A small hydraulic cylinder tilts the gripper on a pipe handling arm, and its fixed end needs a pair of lugs. You are designing one lug, used on both sides of the boom.

The boom is a hollow section 100 mm wide and 140 mm deep. The datum is the cylinder's pin: 30 mm in diameter, square to the boom's sides, and 65 mm out from the boom's front face. The cylinder's eye is 66 mm across and 99 mm wide, and swings between the lugs. The pin's flange is kept by one M8 bolt, 25 mm from the pin's axis on the boom's side.

The cylinder pushes with up to 39 kN, and reverses with every pipe. Closed, it lies nearly along the boom; as it opens, it leans out by up to 25°. It works outdoors. With two arms to a rig, that makes 48 lugs a year.

Each lug takes half of 39 kN, 65 mm away from the boom. The force runs mainly along the boom, so the lug is made long in that direction, like a broad tooth.

I cut it from 12 mm S355. It is 147 mm high where it leaves the boom, and 1.28 kNm gives 30 MPa there. With the cylinder leaning 25°, bending gives 26.7 MPa and the thrust toward the boom 4.7 MPa, together 31 MPa. It laps 95 mm onto the boom's side, which leaves three edges to weld. From there it tapers to a rounded nose with 25 mm of steel beyond the pin.

The pin presses on the bore with 19,600 / (30 × 12) = 54 MPa. The 30 mm bore is finished in line with its partner after welding, because heat pulls the pair out of true. An M8 thread beside it takes the flange's bolt. The outline is symmetric, so one piece fits either side.

CAD program (CadQuery, mm):

```python
"""Pitch lug."""

import math
import cadquery as cq

PIN_EAR = 10
FORK_T = 12


def polar(r, angle):
    return r * math.cos(math.radians(angle)), r * math.sin(math.radians(angle))


def pin_eye(body, at, d, angle=0):
    """The bore of a flanged pin, and the thread of the bolt that keeps it."""
    x, y = polar(d / 2 + PIN_EAR, angle)
    return (
        body.faces(">Z").workplane(origin=(0, 0, 0))
        .pushPoints([at]).hole(d)
        .pushPoints([(at[0] + x, at[1] + y)]).hole(8)
    )


plate = (
    cq.Workplane("XY")
    .polyline([(-160, -75), (-70, -75), (40, -40), (40, 40), (-70, 75), (-160, 75)])
    .close()
    .extrude(FORK_T)
    .edges("|Z").edges(">>X[1]").fillet(30)
    .edges("|Z").edges("<X").fillet(15)
    .edges("|Z").edges(">X").fillet(36)
)

result = pin_eye(plate, (0, 0), 30, 180)
```
